This conductor links the lower cable of a 32 A miniature circuit breaker to its thermal strip. Positions start at the M5 terminal screw's axis, on the plane where the cable is clamped. "In" is toward the breaker's middle.

- The screw presses from the front with 2,800 N, on the conductor or on a 1.5 mm comb pin centred 2 mm in front. A steel cage, 9 mm wide inside, presses the cable from behind. No 1.1 mm wire may slip past.
- A case partition stands 5 mm in. It is 1.3 mm thick, thins to 1.2 mm toward the seam and has a 5.1 mm wide opening. Ledges 4.2 to 6 mm out carry the end.
- The strip, 7 mm wide, needs a flat 11 mm in, facing in, from 7.3 to 13 mm behind.
- An M2.5 x 0.45 screw pushes in, 12.2 mm behind. One turn shifts the strip's working point, 17.6 mm in front, by about 0.6 mm.
- Cable pull mustn't disturb that setting.
- 500,000 a year.

One piece has to clamp a cable firmly and also hold a strip that a screw can tilt. I stamp it from half-hard copper strip, 1.2 mm thick, which fits behind the comb pin's rear face at 1.25 mm.

The bar is 8 mm wide. In the 9 mm cage that leaves 1 mm at most, too little for a 1.1 mm wire.

Two notches leave a waist 5 mm wide, which wedges on the partition. Cable pull ends there and doesn't reach the strip. The notches open from 1.2 to 1.65 mm at the bar's edges, so the bar finds the wall as it is laid in. The waist carries 32 / (5 x 1.2) = 5.3 A/mm².

Beyond the partition the copper bends rearward into an arm that leans on the calibration screw. The arm tilts about the bar, so one turn moves the working point by 0.45 x 17 / 12.8 = 0.6 mm.

Bends have a 1 mm inner radius. The copper is tinned, but left bare where the strip is brazed on.

The part in OpenSCAD (millimetres):

```openscad
// Lower terminal. X points in, Y to the front and Z across the bar.
// The terminal screw's axis meets the clamping plane at X = -35.5, Y = 19.

$fn = 96;

WALL = 1.3;
PARTITION = 29.8;
CLAMP_Y = 19;
TERMINAL_T = 1.2;
TERMINAL_W = 8;
TERMINAL_BEND = 1;
BAR_END = 40.8;
// a tapered waist wedges the bar on the partition
KEY_X = PARTITION + WALL / 2;
KEY_L = 1.2;
KEY_W = 5;
LEAD_IN = 0.15;
BAR_Y = CLAMP_Y + TERMINAL_T / 2;
ROOT_X = -24.5;
ROOT_TOP = 12;
LOWER_TERMINAL = [
    [ROOT_X - TERMINAL_T / 2, 5],
    [ROOT_X - TERMINAL_T / 2, ROOT_TOP],
    [-27.3, BAR_Y],
    [-BAR_END, BAR_Y]
];

function heading(p, q) = atan2(q[1] - p[1], q[0] - p[0]);
function normal(a) = [-sin(a), cos(a)];

// One side of a bent strip, at a distance to the left of its middle line.
function strip_side(points, radius, distance) =
    let (last = len(points) - 1, steps = ceil($fn / 4))
    [
        points[0] + distance * normal(heading(points[0], points[1])),
        for (i = [1 : last - 1])
            let (
                a = heading(points[i - 1], points[i]),
                turn = heading(points[i], points[i + 1]) - a,
                r = sign(turn) * radius,
                centre = points[i] + r * normal(a)
                    - radius * tan(abs(turn) / 2) * [cos(a), sin(a)]
            )
            for (k = [0 : steps])
                centre + (distance - r) * normal(a + turn * k / steps),
        points[last] + distance * normal(heading(points[last - 1], points[last]))
    ];

// A bent strip, from its middle line and inner bend radius.
module strip(points, thickness, inner, width) {
    radius = inner + thickness / 2;
    left = strip_side(points, radius, thickness / 2);
    right = strip_side(points, radius, -thickness / 2);
    linear_extrude(width, center = true)
        polygon(concat(left, [for (i = [len(right) - 1 : -1 : 0]) right[i]]));
}

// The two tapered notches that leave a bar's waist at x.
module key_notches(x) {
    for (side = [0, 1])
        translate([x, 0])
            mirror([0, side])
                polygon([
                    [-KEY_L / 2, KEY_W / 2],
                    [KEY_L / 2, KEY_W / 2],
                    [KEY_L / 2 + 2 * LEAD_IN, KEY_W / 2 + 2],
                    [-KEY_L / 2 - 2 * LEAD_IN, KEY_W / 2 + 2]
                ]);
}

difference() {
    strip(LOWER_TERMINAL, TERMINAL_T, TERMINAL_BEND, TERMINAL_W);
    translate([0, BAR_Y, 0])
        rotate([90, 0, 0])
            linear_extrude(2 * TERMINAL_T, center = true)
                key_notches(-KEY_X);
}
```
